A wrist cuff has two side plates, 2.4 mm apart, which form its lock case and its fixed half. This is the one with the keyhole; 40,000 a year. Origin: middle case rivet; x toward the hinge.
- Case rivets, 2.5 mm: (0, 0), (5.5, ±18). Pawl pin end, 2 mm: (13.6, 9.4). Hinge rivet end, 2.5 mm: (83, 0).
- The wrist opening is 51 mm round, centred at (51, 0). This plate bounds its upper half and the case side.
- A 2.2 mm toothed bow forms the lower half. It enters the gap from below, 57 to 64 mm from the hinge, and may arrive 0.9 mm off to either side.
- A finger lever ends at (16, 29) and must stand out by 5 mm.
- Key at (9.5, 13.8): shank 3.2 × 1.2 mm, bit reaching 4.3 mm from its axis, entering at 65° from x.
- 300 N between middle rivet and hinge, shared by both plates.
- Bare skin, sweat.

Case cover and fixed arm are one blank, so no joint lies between the middle rivet and the hinge. The arm curves round the wrist, and the pull bends it: 300 × 28.8 = 8,640 N mm, on two arms 1.5 mm thick and about 8.6 mm wide there. That is 234 MPa, and about 270 with tension and curvature. S355 bears 355.

Rivet holes are 2.7 mm and the pin's hole 2.2, so that the stack drops together. The keyhole is 3.8 mm round, which lets the shank turn, with a 1.6 mm slot out to 4.7 mm for the bit.

The upper edge stays low beside the lever, which stands out about 6 mm. At the jaw, a 30° chamfer on the inner face steers a stray bow into the gap.

The plate is pierced and blanked from coil, then chamfered. Outer corners have a 2 mm radius; tumbling and nickel-chrome plating finish it for the skin.

The model, in FreeCAD:

```python
"""Front cheek."""

import math

import FreeCAD as App
import Part
from FreeCAD import Vector

CHEEK_T = 1.5
SHEET = 1.2
GAP = 2 * SHEET  # two spacers lie between the cheeks
CASE_T = GAP + 2 * CHEEK_T
PIVOT, BOSS_R, OPENING_R = (83, 0), 6.5, 25.5  # 14 notches open it from a round 51 to an oval 51 x 71, of 200 girth
JAW_R = BOSS_R + 2 * OPENING_R  # inner edge of the case and of the bow's tail, about the pivot
BACK, CORNER, JAW = (-4, 8.5), (3.2, 21.8), (31, -24)
NECK, SHOULDER, ARM_END = (11, 22.4), (34, 29.5), 6
MOUTH, MOUTH_LAND, MOUTH_ANGLE = ((20, -26), (32, -24)), 0.1, 30  # chamfer inside each jaw, which steers the bow in
CORNER_R = 2
PUNCH_R = 0.5
RIVETS = [(0, 0), (5.5, 18), (5.5, -18)]
RIVET_D = 2.5
PAWL_PIN = (13.6, 9.4)
PIN_END_D = 2
PLAY = 0.2
KEYHOLE, KEYHOLE_D, KEYWAY_L, KEYWAY_W, KEYWAY_ANGLE = (9.5, 13.8), 3.8, 4.7, 1.6, 65
Z = Vector(0, 0, 1)


def on_pivot(radius, angle):
    a = math.radians(angle)
    return Vector(PIVOT[0] + radius * math.cos(a), PIVOT[1] + radius * math.sin(a), 0)


def tangent_arc(before, end):
    """Arc to a point that carries on smoothly from the edge before it."""
    start = before.valueAt(before.LastParameter)
    chord = end - start
    # The middle of the arc lies halfway in angle between tangent and chord
    halfway = before.tangentAt(before.LastParameter) + chord / chord.Length
    middle = start + halfway * (chord.Length / halfway.dot(halfway))
    return Part.Arc(start, middle, end).toShape()


def upright_edges(shape):
    return [e for e in shape.Edges if e.BoundBox.ZLength > CHEEK_T / 2]


def hole(position, diameter):
    return Part.makeCylinder(diameter / 2, CHEEK_T, Vector(*position, 0))


def lead_in(edge, z, angle):
    """What a bevel takes off the underside. The metal lies left of the edge and rises from z."""
    (x0, y0), (x1, y1) = edge
    dx, dy = x1 - x0, y1 - y0
    bevel = Part.makeBox(math.hypot(dx, dy), 2 * CASE_T, GAP, Vector(0, -CASE_T, -GAP))
    bevel.rotate(Vector(), Vector(1, 0, 0), -angle)
    bevel.rotate(Vector(), Z, math.degrees(math.atan2(dy, dx)))
    bevel.translate(Vector(x0, y0, z))
    return bevel


# Lock cover and fixed arm in one
back = Part.makePolygon([
    Vector(*JAW, 0),
    Vector(CORNER[0], -CORNER[1], 0),
    Vector(BACK[0], -BACK[1], 0),
    Vector(*BACK, 0),
    Vector(*CORNER, 0),
])
neck = Part.LineSegment(Vector(*CORNER, 0), Vector(*NECK, 0)).toShape()
shoulder = tangent_arc(neck, Vector(*SHOULDER, 0))
arm = tangent_arc(shoulder, on_pivot(BOSS_R, ARM_END))
boss = Part.Arc(on_pivot(BOSS_R, ARM_END), on_pivot(BOSS_R, -90), on_pivot(BOSS_R, 180)).toShape()
opening = tangent_arc(boss, on_pivot(JAW_R, 180))
jaw = tangent_arc(opening, Vector(*JAW, 0))
outline = Part.Wire([*back.Edges, neck, shoulder, arm, boss, opening, jaw])
cheek = Part.Face(outline).extrude(Vector(0, 0, CHEEK_T))
corners = [
    e for e in upright_edges(cheek)
    if e.CenterOfMass.x < CORNER[0] + 1 or e.CenterOfMass.y < JAW[1] + 1
]
cheek = cheek.makeFillet(CORNER_R, corners)

# Holes for rivets, pawl pin and key
for position in [*RIVETS, PIVOT]:
    cheek = cheek.cut(hole(position, RIVET_D + PLAY))
cheek = cheek.cut(hole(PAWL_PIN, PIN_END_D + PLAY))
cheek = cheek.cut(hole(KEYHOLE, KEYHOLE_D))

keyway = Part.makeBox(KEYWAY_L, KEYWAY_W, CHEEK_T, Vector(0, -KEYWAY_W / 2, 0))
keyway = keyway.makeFillet(PUNCH_R, upright_edges(keyway))
keyway.rotate(Vector(), Z, KEYWAY_ANGLE)
keyway.translate(Vector(*KEYHOLE, 0))

result = cheek.cut(keyway).cut(lead_in(MOUTH, CHEEK_T - MOUTH_LAND, MOUTH_ANGLE))
Part.show(result)
```
